To tension a conveyor belt or a pair of chains, an M12 screw pushes a flange bearing along its slots, and needs a fixed abutment on the surface to which the bearing is bolted. The screw's axis must lie 22 mm above that surface, so that it passes over the bearing's 13 mm flange and meets the boss behind it; it pushes with up to 2.2 kN and is locked by a nut against the abutment's far side. Some abutments stand inside a rail with 52 mm of clear depth, and eight to a machine make 480 a year, for use indoors.

A short block with one thread answers this. It is sawn 40 mm long from 40 × 20 mm flat bar of S235, drilled, tapped M12, welded down on its end and painted with the frame.

The push acts 22 mm above the weld, so the block is bent at its foot: 2,200 × 22 = 48 N·m on 40 × 20² / 6 = 2,667 mm³, or 18 MPa. The 20 mm thickness also guides the screw over eleven turns, which keeps it pointing at the boss when it is far out.

The 40 mm height leaves 12 mm of steel above the thread and 12 mm of the rail's clear depth free. Both large faces are flat and square to the screw, so the lock nut seats fully.

The model, in OpenSCAD:

```openscad
// Jack lug.

$fn = 96;

JACK_LUG_W = 40;
JACK_LUG_T = 20;
JACK_HEIGHT = 22;
JACK_HOLE_D = 12;
eps = 0.01;

difference() {
    translate([0, -JACK_LUG_W / 2, 0])
        cube([JACK_LUG_T, JACK_LUG_W, JACK_LUG_W]);
    translate([-eps, 0, JACK_HEIGHT])
        rotate([0, 90, 0])
            cylinder(d = JACK_HOLE_D, h = JACK_LUG_T + 2 * eps);
}
```
